When an operator leans a hydraulic breaker on the concrete, the push passes from the arm's mounting plate to the breaker's floating cell. Two identical cushions, stacked between them, carry it. Design that cushion; 80 are needed a year.

Datum: the cell's axis.

- The cell's top is 170 mm square. The space above it is drawn 44 mm high for both cushions together, once bolted up.
- Four M20 nuts stand on the cell at ±64 mm both ways; each is 30 mm across flats and, with its stud, 24 mm high.
- A gas valve, 19 mm across flats, stands 30 mm to one side of the axis, midway between two nuts, and is reached from above.
- The cell can shift sideways by 6 mm.
- Under the cell lies a third cushion of the same rubber, with about 11,000 mm² of it under the cell. It is 25 mm thick in a space drawn as 22 and pushes the cell up.
- Steady push 30 kN, with ten blows a second on top.

Nuts at the corners and a valve near the middle decide the outline: a cross. Its arms are 66 mm wide and 170 mm from end to end, so they use the cell's full width between the nuts. Each nut's corner comes within 46.7 mm of the centre line and the arm ends at 33, which leaves 13.7 mm before the rubber is squeezed.

A 46 mm hole, 30 mm off centre, clears the valve by 12 mm at its corners, again before the squeeze, and lets the charging hose through. In its arm it leaves 10 mm of rubber on each side, 25 mm high: these two webs are the cushion's weakest place, and a test must show that they stand upright.

Each cushion is cut from 25 mm sheet of 80 Shore A. Two make 50 mm in a space of 44, so they are squeezed by 12% at the drawn height and cannot rattle. The cross has about 16,400 mm² of surface, and 30 kN adds at most 1.8 MPa to what the squeeze already puts there. The cushion below helps to lift the cell: in these shapes 80 Shore A gives about 5 kN/mm above and 6 below. At the drawn height that is 30 kN down against 18 up, so the cell settles 1.1 mm lower, where both press with some 25 kN. Under the push it should then rise some 2.7 mm, which a test must confirm. The upper two are by then squeezed by some 7.6 mm in 50, or 15%, and bear about 2.3 MPa in all.

Rubber keeps its volume, though, and that sets the width of the arms and the size of the hole. At 15% the free edges bulge by some 5 mm at mid-height, which leaves 8 mm at the nuts and over 6 mm at the valve for the 6 mm of shift. Arms of 80 mm and a 36 mm hole would make the cushions stiffer, at about 7.5 kN/mm, and the push would squeeze them by only 12%. But their edges would bulge by some 5 mm too and leave under 2 mm at the nuts and the valve, so the cushion would touch them and chafe.

The part in CadQuery (millimetres):

```python
"""Top buffer, one of two alike, of 80 Shore A rubber. At the drawn height both are squeezed by 12 per cent; leaning on the tool with 30 kN should lift the cell some 3 mm."""

import cadquery as cq

BUFFER_T = 25


def mirrored(half):
    """The whole of an outline whose right half is given from the bottom up."""
    return [*half, *((-x, y) for x, y in half[::-1])]


# Arms and hole leave room at the nuts and the gas valve for the rubber's bulge of 5 mm and the cell's shift of 6 mm
GAS_VALVE_AT, GAS_WAY_D = (0, 30), 46
shape = mirrored([(33, -85), (33, -33), (85, -33), (85, 33), (33, 33), (33, 85)])

result = (
    cq.Workplane("XY")
    .polyline(shape)
    .close()
    .pushPoints([GAS_VALVE_AT])
    .circle(GAS_WAY_D / 2)
    .extrude(BUFFER_T)
)
```
